- Insulates the coils from the iron in one slot of a motor's stator. The drive's link is at 560 V.
- Datum: motor axis; radii run along the slot's middle.
- Slot: 70 mm long. The mouth is 2.4 mm wide at radius 20. The tooth tips' undersides slope out to 6.0 mm width at radius 20.9, and the flanks run on to 10.7 mm at the flat floor, radius 29.6. Corners have 0.8 mm radius.
- A winding needle enters through the mouth, which must stay clear.
- Plastic tabs at both ends of the iron keep the wire beyond radius 22. After winding, a wedge shuts the mouth and laps both edges of the liner.
- Plastic ledges stand 3 mm beyond each end of the iron and stop the liner endwise.
- Creepage from wire to iron: at least 3 mm.
- Wire under tension lies against it; later all is varnished.
- About 135 °C at full load.
- 18,000 a year.

The liner has to cover every iron face that the wire could touch without narrowing the needle's entrance. It follows floor, flanks and both tip undersides, and stops 0.15 mm short of the mouth's edges.

It is 76 mm long, so a 3 mm cuff stands out at each end. That fills the space up to the ledges and gives the creepage there.

The sheet is 0.25 mm thick, because each extra tenth comes off the copper on both sides of the slot. A steel-rule die cuts the strip, which is then folded hot over a form. It is pinched to slide in and springs open against the iron.

The material is a class F laminate, polyester film between two layers of aramid paper. It is good for 155 °C, 20 °C more than the slot reaches at full load. Plain PET film would be simpler, but its usual long-term limit is about 130 °C, so it would run 5 °C over it, as the only solid insulation between the wire's enamel and the iron.

The model, in build123d:

```python
"""Slot liner, of class F laminate. Lines floor, flanks and tips, up to the slot's mouth."""

import math
from build123d import *

SLOTS = 12
STATOR_BORE = 38
SHEET, SHEETS = 0.5, 140
STACK = SHEET * SHEETS
TOOTH_W, SLOT_MOUTH, TIP_R, NECK_R, SLOT_FLOOR, SLOT_FILLET = 5, 2.4, 20, 20.9, 29.6, 0.8
LINER_T, LINER_CUFF, LINER_SHORT = 0.25, 3, 0.15  # 3.25 of creepage at the stack's ends, 3 under the teeth's tips


def polar(radius, angle, side=0):
    """A point at that radius and angle, moved sideways towards larger angles."""
    c, s = math.cos(math.radians(angle)), math.sin(math.radians(angle))
    return (radius * c - side * s, radius * s + side * c)


def slope(angle):
    return math.tan(math.radians(angle))


def slot_flank(radius):
    """Half the slot's width at that distance along its middle."""
    return radius * slope(180 / SLOTS) - TOOTH_W / 2 / math.cos(math.pi / SLOTS)


SLOT_SIDE = [(TIP_R, SLOT_MOUTH / 2), (NECK_R, slot_flank(NECK_R)), (SLOT_FLOOR, slot_flank(SLOT_FLOOR))]


def slot_section():
    side = [(STATOR_BORE / 2 - 1, SLOT_MOUTH / 2), *SLOT_SIDE]
    with BuildSketch(mode=Mode.PRIVATE) as slot:
        Polygon(*[(x, -y) for x, y in side], *side[::-1], align=None)
        fillet(slot.vertices().filter_by(lambda v: v.X > TIP_R + 0.1), SLOT_FILLET)
    return slot.sketch


TIP_SLANT = math.degrees(math.atan2(SLOT_SIDE[1][1] - SLOT_SIDE[0][1], NECK_R - TIP_R))


def under_tip(along, off):
    """A point so far along a tooth tip's underside from the slot's mouth, and so far off it."""
    x, y = polar(along, TIP_SLANT, -off)
    return (TIP_R + x, SLOT_MOUTH / 2 + y)


def both_sides(side):
    return [(x, -y) for x, y in side] + side[::-1]


slot = slot_section()
with BuildPart() as liner:
    with BuildSketch():
        add(slot)
        add(offset(slot, -LINER_T, kind=Kind.INTERSECTION, mode=Mode.PRIVATE), mode=Mode.SUBTRACT)
        Polygon(*both_sides([(0, SLOT_MOUTH), under_tip(LINER_SHORT, -LINER_T), under_tip(LINER_SHORT, 4 * LINER_T)]), align=None, mode=Mode.SUBTRACT)
    extrude(amount=STACK + 2 * LINER_CUFF)

result = liner.part
```
